At 400,000 a year, this piece closes a quadcopter's folding side beam from below at z 16.2 and holds up its motors; dimensions are in mm from the point on the ground midway between the two rotors, x outboard. The 6 mm motor cans end at z 10.5 at y ±27.5, and under each a foot 3 across, with a flange of 4.4 x 1.0 resting on z 6.0 and two prongs from it up to the can's rim, sticks out to the ground, while four thin leads climb past each motor and run inboard under the hinge pin at x -11, z 17.5. The upper half has 2.8 spigots down to z 15.4 and takes 1.4 screws at y ±18.5; its two hinge webs, 1.3 to 2.9 either side of the middle, reach down to z 13.3 from x -7.6 to -6.8 and slope up from there to z 16.2 at x -3.0; folded 85° down, the beam must stop against body ledges 5.6 below the pin, 3.8 to 5.0 either side of the middle, and in use it may be pushed up with 10 N at y 30.5, z 4.7.

The cover takes knocks and fingers from below, so it is nylon with 0.7 walls. It is moulded with its rim as the parting line and without slides.

A cup under each motor has a floor 1.3 thick, since a finger's push enters there, and a 3.1 hole for the foot. Three ribs in the cup form ledges 0.2 below the can. They back up the foot's prongs if a crash drives the motor down, and guide it sideways at 6.2 across.

Between can and wall there is only about 0.8, which is tight for four leads, so each cup has a round duct, 4.0 across, on the side toward the beam's middle. From there they run along the beam and out through a hollow tongue.

Behind the tongue the cover widens to 10.6. This shoulder, 5.4 from the pin, meets the body's ledges and ends the fold. Screw heads sit in wells 3.0 across, and recesses of 2.9 take the spigots.

The part in build123d (millimetres):

```python
"""Beam cover."""

import functools
import math
from build123d import *

SIDES = (1, -1)
DRAFT = 1.0
PLAY = 0.1  # on each side of the motor can, and on the diameter of the foot's hole
ROTOR = 27.5  # each rotor from the quadcopter's middle, along x and along y; HINGE_X is from there too, but this part has its rotors at x 0
HINGE_X = 16.5
CLEAR = 1.55
WELL = 3.0
ARM_BOSS = 2.8
BELLY = 10.0
LEAD_IN = 0.3
HAUNCH_HALF = 5.3
HAUNCH_AT = 5.4
ARM_WALL = 0.7  # nylon
ARM_SEAM, PIN_X = 16.2, HINGE_X - ROTOR
BEAM_ROWS = (  # y, half width, underside, top
    (0, 3.85, 13.0, 19.9), (9, 3.8, 12.9, 19.7), (16, 3.85, 12.4, 19.3), (20.5, 4.25, 11.6, 19.3), (24.5, 5.0, 10.7, 19.7), (ROTOR, 5.25, 10.5, 20.1),
    (30, 4.7, 10.8, 21.0), (32, 3.5, 11.3, 22.0), (33.5, 2.0, 11.9, 22.5), (34.6, 0.4, 12.6, 22.5))
POD_R = 4.5
POD_TOP = 26.3
POD_LID = 0.8
CUP_KNEE, CUP_BOTTOM, CUP_BOTTOM_R, CUP_FLOOR = 8.3, 4.7, 3.3, 6.0
CUP_RIB_D, CUP_RIB_AT = 1.9, 3.95
DUCT_D, DUCT_AT = 4.0, 3.5  # wire duct on each cup
TONGUE_HALF, TONGUE_BOTTOM, TONGUE_TOP, TONGUE_ROOF = 3.7, 13.3, 19.1, 3.5
ARM_SCREW_Y, ARM_SCREW_SEAT, SPIGOT_Z = 18.5, 13.8, 15.4
FOOT_D = 3.0
MOTOR_D = 6
MOTOR_L = 15
MOTOR_Z = POD_TOP - POD_LID
MOTOR_END = MOTOR_Z - MOTOR_L
RIB_W = 0.8
RIB_ANGLES = (0, 118, -118)


def lean(height, degrees=DRAFT):
    return abs(height) * math.tan(math.radians(degrees))


def block(x, y, z):
    """A box between two values on each axis."""
    return Solid.make_box(*(abs(b - a) for a, b in (x, y, z)), Plane((min(x), min(y), min(z))))


def post(x, y, z0, z1, d, draft=0.65):
    """A round boss or cored hole, d across at z0, that narrows toward z1."""
    at = Plane((x, y, z0), z_dir=(0, 0, z1 - z0))
    return Solid.make_cone(d / 2, d / 2 - lean(z1 - z0, draft), abs(z1 - z0), at) if draft else Solid.make_cylinder(d / 2, abs(z1 - z0), at)


def prism_x(points, x0, x1):
    """A polygon of (y, z), drawn out along x."""
    return Solid.extrude(Face(Wire.make_polygon([(x0, y, z) for y, z in points])), (x1 - x0, 0, 0))


def between(rows, count):
    """So many rows at even steps along the first column, on curves through the given rows that never overshoot them."""
    steps = [b[0] - a[0] for a, b in zip(rows, rows[1:])]
    rates = [[(v - u) / h for u, v in zip(a, b)] for a, b, h in zip(rows, rows[1:], steps)]
    slopes = [rates[0], *([2 * p * q / (p + q) if p * q > 0 else 0 for p, q in zip(a, b)] for a, b in zip(rates, rates[1:])), rates[-1]]
    out = []
    for i in range(count):
        s, k = i * sum(steps) / (count - 1), 0
        while k < len(steps) - 1 and s > steps[k]:
            s, k = s - steps[k], k + 1
        t, h = s / steps[k], steps[k]
        out.append([(1 + 2 * t) * (1 - t) ** 2 * a + t * (1 - t) ** 2 * h * p + t * t * (3 - 2 * t) * b + t * t * (t - 1) * h * q
                    for a, b, p, q in zip(rows[k], rows[k + 1], slopes[k], slopes[k + 1])])
    return out


@functools.cache
def hull(side, wall=0.0):
    """The boat-shaped beam above (1) or below (-1) its seam; with a wall, the room inside, which reaches past the seam."""
    rows = between([(-y, *r) for y, *r in BEAM_ROWS[:0:-1]] + list(BEAM_ROWS), 41)
    power, sections = 2.2 if side > 0 else 3.0, []
    for k, (y, half, low, high) in enumerate(rows):
        a, b = rows[max(k - 1, 0)], rows[min(k + 1, len(rows) - 1)]
        half -= wall * math.hypot(1, (b[1] - a[1]) / (b[0] - a[0]))
        if wall and half < 1:
            continue
        rise = (high - wall if side > 0 else low + wall * math.hypot(1, (b[2] - a[2]) / (b[0] - a[0]))) - ARM_SEAM
        turns = [math.radians(t) for t in (0, 10, 28, 48, 70, 90, 110, 132, 152, 170, 180)]
        heights = [abs(math.sin(t)) ** (2 / power) if 0 < t < 3.1 else 0 for t in turns]
        arch = [Vector((half - lean(rise * h, 1.5)) * math.copysign(abs(math.cos(t)) ** (2 / power), math.cos(t)), y, ARM_SEAM + rise * h) for t, h in zip(turns, heights)]
        ways = [Vector(-lean(rise, 2), 0, way * rise) * 0.19 for way in (1, -1)]
        past = [p - Vector(0, 0, side * 0.5) for p in (arch[-1], arch[0])] if wall else []
        sections.append(Wire([Edge.make_spline(arch, ways, parameters=list(range(11)), scale=False), *Wire.make_polygon([arch[-1], *past, arch[0]], close=False).edges()]))
    return Solid.make_loft(sections)


def pod_place(end, angle=0):
    """At a rotor, with +y pointing so far round from the beam's end."""
    return Pos(0, end * ROTOR, 0) * Rot(0, 0, angle + 90 - 90 * end)


def cup(end, wall=0.0):
    """The cup under a motor, with its wire duct; with a wall, the room inside it."""
    r, low = POD_R + 0.05 - wall, CUP_BOTTOM + (CUP_FLOOR - CUP_BOTTOM) * wall / ARM_WALL
    knee = r - lean(ARM_SEAM - CUP_KNEE, 0.6)
    foot = knee - (POD_R - CUP_BOTTOM_R) * (CUP_KNEE - low) / (CUP_KNEE - CUP_BOTTOM)
    with BuildPart() as shape:
        with BuildSketch(Plane.XZ):
            Polygon((0, low), (foot, low), (knee, CUP_KNEE), (r, ARM_SEAM), (0, ARM_SEAM), align=None)
        revolve(axis=Axis.Z)
        add(post(0, -DUCT_AT, ARM_SEAM, CUP_FLOOR + 0.1 + wall, DUCT_D - 2 * wall, 0.6))
    return pod_place(end) * shape.part


def tongue_room(wall):
    """The wire way through the hinge tongue and its haunch, open toward the body."""
    way = lambda start, half: block((PIN_X + start, -1), (wall - half, half - wall), (TONGUE_BOTTOM + wall, TONGUE_TOP - wall))
    return way(TONGUE_ROOF, TONGUE_HALF).fuse(way(HAUNCH_AT + wall, HAUNCH_HALF))


def cover_room(part=1.0):
    """The room in the beam cover, at that part of the wall's thickness."""
    return hull(-1, part * ARM_WALL).fuse(*(cup(e, part * ARM_WALL) for e in SIDES), tongue_room(part * ARM_WALL))


can_end, guide = MOTOR_END - 2 * PLAY, MOTOR_D / 2 + PLAY
with BuildPart() as room:
    add(cover_room())
    for e in SIDES:
        add(post(0, e * ARM_SCREW_Y, BELLY, ARM_SEAM, WELL + 2 * ARM_WALL), mode=Mode.SUBTRACT)
        seat = prism_x([(guide - 0.6, CUP_FLOOR), (guide - 0.55, can_end), (guide, can_end), (guide, can_end + 1.5), (POD_R, can_end + 2.5), (POD_R, CUP_FLOOR)], -RIB_W / 2, RIB_W / 2)
        add([pod_place(e, a) * seat for a in RIB_ANGLES], mode=Mode.SUBTRACT)  # ledges under the motor
with BuildPart() as cover:
    add(hull(-1))
    for e in SIDES:
        add(cup(e))
        with BuildSketch(Plane.XZ.offset(-e * (ROTOR + CUP_RIB_AT))):  # round rib on the cup
            with Locations((0, ARM_SEAM)):
                SlotOverall(2 * (ARM_SEAM - CUP_KNEE) + CUP_RIB_D, CUP_RIB_D, rotation=90)
                Rectangle(CUP_RIB_D, 2 * ARM_SEAM, align=(Align.MIN, Align.MAX), mode=Mode.INTERSECT)
        revolve(axis=Axis((0, e * (ROTOR + CUP_RIB_AT), 0), (0, 0, 1)))
    add(block((PIN_X + TONGUE_ROOF, -2), (-TONGUE_HALF, TONGUE_HALF), (TONGUE_BOTTOM, ARM_SEAM)))
    add(block((PIN_X + TONGUE_ROOF, PIN_X + HAUNCH_AT), (ARM_WALL - TONGUE_HALF, TONGUE_HALF - ARM_WALL), (TONGUE_BOTTOM, ARM_SEAM)), mode=Mode.SUBTRACT)  # opens the tongue's floor, where the upper half's hinge webs pass
    add(block((PIN_X + HAUNCH_AT, -1), (-HAUNCH_HALF, HAUNCH_HALF), (TONGUE_BOTTOM, ARM_SEAM)))
    add(room.part, mode=Mode.SUBTRACT)
    for e in SIDES:
        y = e * ARM_SCREW_Y
        add([post(0, y, BELLY, ARM_SCREW_SEAT, WELL, 0), post(0, y, ARM_SCREW_SEAT, SPIGOT_Z, CLEAR, 0), post(0, y, SPIGOT_Z, ARM_SEAM, ARM_BOSS + 0.1, 0)], mode=Mode.SUBTRACT)
        add([post(0, e * ROTOR, CUP_BOTTOM, CUP_FLOOR, FOOT_D + PLAY, 0), post(0, e * ROTOR, CUP_FLOOR, CUP_FLOOR - LEAD_IN, FOOT_D + PLAY + LEAD_IN * 1.4, 35)], mode=Mode.SUBTRACT)

result = cover.part
```
